The hub joins a magnetic compass needle to its bearing: a sapphire jewel, 1.5 mm across and 1 mm high, with a vee 0.55 mm deep that rests on a fixed steel point. From the needle's underside as datum, the needle is 0.3 mm thick with a 2.7 mm hole; the point must bear 2 mm up, so that the needle hangs level; the 1 mm pivot comes from below, out of a boss that ends at -1.3 mm; and the capsule's cover is at 4 mm, drawn up to 0.5 mm closer in the cold. Carried upside down, the needle must not leave its pivot, and it must tilt freely by 5 degrees. Make it for oil and for 100,000 a year.

The lower end has to be flared without cracking. Nickel silver takes that, can be headed from wire and isn't magnetic, so it leaves the needle's own magnetism alone.

A 4 mm collar sits on top of the needle, a 2.6 mm spigot passes through its hole, and the spigot's end is flared to 3.3 mm underneath. The jewel goes into a 1.48 mm seat, a 0.02 mm press, against a ceiling 2.45 mm up. That puts the bottom of its vee at 2 mm.

The hub's top is at 3.1 mm, so it has 0.9 mm under the cover. The pivot reaches 2.3 mm into the hub, so upside down the needle drops against the cover and stays on.

Below the jewel the bore widens to 1.8 mm at the mouth. This leaves 0.4 mm round the pivot, enough for more than 9 degrees of tilt, and lets the heading punch out.

CAD program (FreeCAD, mm):

```python
"""Needle hub."""

import FreeCAD as App
import Part
from FreeCAD import Vector

floor_top = 2  # the capsule's floor; warm oil bulges it, and the pivot with it, 0.3 away from the cover
needle_t = 0.3
needle_z = 6
pivot_l = 6
pivot_z = floor_top
jewel_d = 1.5
jewel_h = 1
vee_deep = 0.55
jewel_grip = 0.02
jewel_z = pivot_z + pivot_l - needle_z - vee_deep
hub_d, hub_collar, hub_spigot, hub_mouth, hub_flare = 2.8, 4, 2.6, 1.8, 3.3
collar_t, flare_t, hub_top = 0.7, 0.3, 3.1  # 0.9 under the cover, which cold oil draws 0.5 closer


def hub_outline():
    """From the jewel's seat, over the cap, to the spigot; z = 0 is the needle's underside."""
    top, bore = needle_t + collar_t, (jewel_d - jewel_grip) / 2
    return [(bore, jewel_z - 0.2), (bore, jewel_z + jewel_h), (0, jewel_z + jewel_h), (0, hub_top), (hub_d / 2 - 0.5, hub_top),
            (hub_d / 2, hub_top - 0.5), (hub_d / 2, top + 0.2), (hub_d / 2 + 0.2, top), (hub_collar / 2, top), (hub_collar / 2, needle_t), (hub_spigot / 2, needle_t)]


outline = hub_outline() + [(hub_spigot / 2, 0), (hub_flare / 2, 0), (hub_flare / 2, -flare_t), (hub_mouth / 2, -flare_t)]
profile = Part.makePolygon([Vector(x, 0, z) for x, z in outline + outline[:1]])
hub = Part.Face(profile).revolve(Vector(0, 0, 0), Vector(0, 0, 1), 360)

result = hub
Part.show(result)
```
